At one corner of a press frame, this bracket ties together the frame, the slider that guides it on a post and the toothed belt that moves it.

Datum: x runs along the frame's side from the post's axis, to the right as seen from inside the frame. P is the upright plane of the slider's flat face, in which the belt's back also lies. L is the level plane of the frame's underside.
- Slider: two M6 threads in P at x = ±52 mm, 39 mm below L.
- Belt: 15 mm wide, upright, centred at x = −90 mm. Its clamp has two M5 threads 28 mm apart, 39 mm below L.
- Frame side: lies on L, with two slots for M8 nuts 22.7 and 62.7 mm inward of P.
- If three corners run free, this one takes 900 N vertically.

We need 80 a year.

Two planes at right angles ask for an angle section. I saw it from 80 x 80 x 10 extruded 6063, drill it and have it anodised, to go with the rest of the frame.

One leg stands in P, with slider and belt on the same flat face, so neither needs packing. The other leg lies under the frame and reaches both of its slots.

The frame's axis is 42.7 mm from P, so 32.7 mm from the upright leg's inner face. At 900 N the root sees 900 × 32.7 / (180 × 10² / 6) = 10 MPa.

The length of 180 mm runs from x = −116 to +64 mm, which leaves 12 mm beyond the centre of the outermost hole at each end. The two 9 mm holes for the frame are staggered, at x = +20 and −20 mm, which sets the screws 57 mm apart instead of 40 and so holds the frame better against turning on the leg. About the line through both screws, the leg's flat face keeps it from rocking.

The model, in CadQuery:

```python
"""Press bracket A, modelled upside down: x as in the brief, y inward from P, z downward from L."""

import math
import cadquery as cq

SIDES = (-1, 1)
CLEAR = {3: 3.4, 4: 4.5, 5: 5.5, 6: 6.6, 8: 9, 10: 11, 12: 13.5, 16: 17.5}
PROFILE = 40
POST_X = 1020
POST_Y = 1340
PRESS_BELT_Y = 1250
BELT_PITCH = 5
BELT_T = 3
PRESS_TEETH = 40
PITCH_LINE = {5: 0.57, 8: 0.69}
PRESS_LOW = 1610
SLIDER_LOW = 1540
SLIDER_H = 62
SLIDER_SCREW_Y = 52
PRESS_ANGLE, PRESS_ANGLE_T, PRESS_SIDE_X, CLAMP_HOLES = 80, 10, 943, 28


def pulley_r(teeth, pitch=BELT_PITCH):
    """The tip radius of an HTD pulley."""
    return teeth * pitch / math.tau - PITCH_LINE[pitch]


BELT_BACK_X = POST_X - pulley_r(PRESS_TEETH) - BELT_T


def angle(leg, wall, length, middle=0):
    """An angle along x with its heel on the axis and its legs toward +y and +z."""
    return (
        cq.Workplane("YZ", origin=(middle - length / 2, 0, 0))
        .polyline([(0, 0), (leg, 0), (leg, wall), (wall, wall), (wall, leg), (0, leg)])
        .close()
        .extrude(length)
    )


def press_bracket(hand):
    """An angle about its post: the press frame lies on one leg, slider and belt on the other."""
    belt, drop = PRESS_BELT_Y - POST_Y, PRESS_LOW - SLIDER_LOW - SLIDER_H / 2
    return (
        angle(PRESS_ANGLE, PRESS_ANGLE_T, 180, hand * -26)
        .copyWorkplane(cq.Workplane("XZ"))
        .pushPoints([(hand * s * SLIDER_SCREW_Y, drop) for s in SIDES])
        .circle(CLEAR[6] / 2)
        .cutBlind(-PRESS_ANGLE_T)
        .copyWorkplane(cq.Workplane("XZ"))
        .pushPoints([(hand * (belt + s * CLAMP_HOLES / 2), drop) for s in SIDES])
        .circle(CLEAR[5] / 2)
        .cutBlind(-PRESS_ANGLE_T)
        .copyWorkplane(cq.Workplane("XY"))
        .pushPoints([(hand * y, BELT_BACK_X - x) for x, y in PRESS_SIDE_SCREWS])
        .circle(CLEAR[8] / 2)
        .cutBlind(PRESS_ANGLE_T)
    )


PRESS_SIDE_SCREWS = ((PRESS_SIDE_X - PROFILE / 2, 20), (PRESS_SIDE_X + PROFILE / 2, -20))

result = press_bracket(1)
```
